In a small air gripper, this piece carries the push of one piston rod to two rollers that swing the jaws. Take the midpoint between the rollers as origin, x forward.

Requirements:
- Rod from behind on the x axis: 3.98 mm, with an M2.5 thread in its end.
- Rollers 4 mm in diameter and 3 mm long, on 3 × 6 mm hardened dowels at y = ±8.5, parallel to z.
- A jaw tongue 3 mm thick surrounds each roller and reaches in to y = ±4.6.
- It slides in a fork 6.94 mm high. Over the stroke it may extend no further than x = -2.7 and 4.5, and no further out than y = ±10.9. Behind each arm swings the jaw's tail, 6.85 mm high, which comes within 2.4 mm of the roller's axis, so the arm's end must be round.
- Load 90 N along x, in the worst case all on one roller, with 119 N sideways.
- Greased; 800 a year.

The load comes in at the middle and leaves at two points, so the shape is a T: two arms for the rollers and a stem for the rod. It is milled from pre-hardened 42CrMo4, which needs no heat treatment afterwards that could move the pin holes, and then blackened.

At 6.6 mm high it has 0.17 mm a side in the fork. Slits of 3.4 mm take the tongues and leave cheeks of 1.6 mm. Each dowel is pressed into the lower cheek (2.99 mm) and slips through the upper (3.01 mm), so pressing doesn't bend the arm. The fork's walls keep the dowel from working out.

When one roller takes everything, the rod must hold the driver straight. It therefore stands 3.75 mm deep in a 4 mm socket. A countersunk M2.5 screw from the front only pulls it home, and the stem runs forward to x = 3.9 to give the head its seat.

CAD program (CadQuery, mm):

```python
"""Driver. T-shaped crosshead with a socket for the rod and a fork in each arm"""

import cadquery as cq

PIVOT_Y = 13.5
LEVER = 5
DRIVE_PIN_D = 3
LOWER_EYE_D, UPPER_EYE_D = DRIVE_PIN_D - 0.01, DRIVE_PIN_D + 0.01  # the pin is pressed only into the cheek that lies on the anvil
DRIVE_Y = PIVOT_Y - LEVER
ARM_R, DRIVER_W, SLIT_W, SLIT_Y = 2.25, 6.6, 3.4, 4.2
BOSS_X, BOSS_Y, BOSS_R, BOSS_BLEND = 3.9, 3.7, 1, 3.5  # the stem of the driver's T
LEAD, BREAK = 0.3, 0.15  # lead-in chamfer and edge break
SOCKET_D = 4
DRIVER_SOCKET = 3.75
ROD_SCREW_HEAD = 5.6
ROD_SCREW_HOLE = 2.7
ROD_SCREW_SINK = 0.05
SIDES = (1, -1)


def driver_blank():
    foot = BOSS_Y + BOSS_X - ARM_R
    boss = (
        cq.Workplane("XY")
        .polyline([(ARM_R, -foot), (BOSS_X, -BOSS_Y), (BOSS_X, BOSS_Y), (ARM_R, foot), (0, foot), (0, -foot)])
        .close()
        .extrude(DRIVER_W / 2, both=True)
    )
    feet = cq.selectors.BoxSelector(
        (ARM_R - 0.1, -foot - 0.1, -DRIVER_W), (ARM_R + 0.1, foot + 0.1, DRIVER_W)
    )
    return (
        cq.Workplane("XY")
        .slot2D(2 * (DRIVE_Y + ARM_R), 2 * ARM_R, 90)
        .extrude(DRIVER_W / 2, both=True)
        .union(boss)
        .edges("|Z").edges(feet).fillet(BOSS_BLEND)
        .faces(">X").edges("|Z").fillet(BOSS_R)
    )


SCREW_SEAT_D = ROD_SCREW_HEAD + 2 * ROD_SCREW_SINK

slits = (
    cq.Workplane("XY")
    .pushPoints([(0, s * (SLIT_Y + DRIVE_Y / 2)) for s in SIDES])
    .box(3 * BOSS_X, DRIVE_Y, SLIT_W)
)
eyes = [(0, s * DRIVE_Y) for s in SIDES]

driver = (
    driver_blank()
    .faces("|Z").edges().chamfer(BREAK)
    .cut(slits)
    .faces(">Z").workplane(origin=(0, 0, 0))
    .pushPoints(eyes).hole(LOWER_EYE_D)
    .pushPoints(eyes).cskHole(UPPER_EYE_D, UPPER_EYE_D + 2 * LEAD, 90, DRIVER_W / 2)
    .faces("<X").workplane(origin=(0, 0, 0))
    .cskHole(SOCKET_D, SOCKET_D + 2 * LEAD, 90, DRIVER_SOCKET)
    .faces(">X").workplane(origin=(0, 0, 0))
    .cskHole(ROD_SCREW_HOLE, SCREW_SEAT_D, 90, ARM_R + BOSS_X)
)

result = driver
```
